Water that gets in at the edge of a cabinet door must run down outside the opening, not into the electrics. For that the opening gets a raised collar, which also presses into the door's gasket. The collar is made of two equal pieces, so 20 a year; design that piece.

The datum is the outer front face of the cabinet, which is 1.2 mm steel sheet, welded and then powder coated. The opening is 162 mm wide and 257 mm high. The collar lines it, starting flush with the back of that sheet.

The shut door's inner face is 21.8 mm in front of the datum. It carries a sponge strip 8 mm thick and 10 mm wide, centred on the collar's edge, that seals when it is pressed in by 30%. Equipment is later passed through the opening, so keep at least 159 x 252 mm clear.

The collar's edge must sit 30% of 8 mm, or 2.4 mm, into the sponge: 21.8 − 8 + 2.4 = 16.2 mm in front of the face. With the 1.2 mm of sheet behind it, the strip is 17.4 mm wide.

Each piece is a U, 162 mm across the outside with legs of 128.5 mm, half the opening's height. Two of them meet halfway up the sides, so both come from one flat pattern with two bends. A closed ring in one piece would wrap round the punch at its last bend. Sill and top corners have no seam, only the two sides do.

The material is the cabinet's own, DC01 at 1.2 mm, so it welds and coats along with it. It leaves 159.6 x 254.6 mm clear. Bends have a 1.2 mm inside radius, and the plain sheet edge does the sealing.

The part in CadQuery (millimetres):

```python
"""Gutter lip. Half of the collar that stands forward in the opening; what gets in at the door's edge runs down outside it.

Drawn as the lower half: y = 0 is the opening's lower edge, and z points forward to the door.
z = 0 is the back of the cabinet's front sheet, so the datum, its outer face, lies at z = 1.2.
"""

import cadquery as cq

SHEET, BEND_R = 1.2, 1.2
CABINET_W = 190
SOFFIT_Z = 285
JAMB = 14
HEADER_DROP = 14
DOOR_D = 21
DOOR_GAP = 2
GASKET_T = 8
GASKET_SQUEEZE = 2.4
LIP_W, LIP_H, LIP_D = CABINET_W - 2 * JAMB, SOFFIT_Z - HEADER_DROP - JAMB, DOOR_GAP + DOOR_D - GASKET_T + GASKET_SQUEEZE

inside = (
    cq.Workplane("XY", origin=(0, SHEET, 0))
    .box(LIP_W - 2 * SHEET, LIP_H / 2 - SHEET, LIP_D, centered=(True, False, False))
    .edges("|Z and <Y")
    .fillet(BEND_R)
)

lip = (
    cq.Workplane("XY")
    .box(LIP_W, LIP_H / 2, LIP_D, centered=(True, False, False))
    .edges("|Z and <Y")
    .fillet(BEND_R + SHEET)
    .cut(inside)
)

result = lip
```
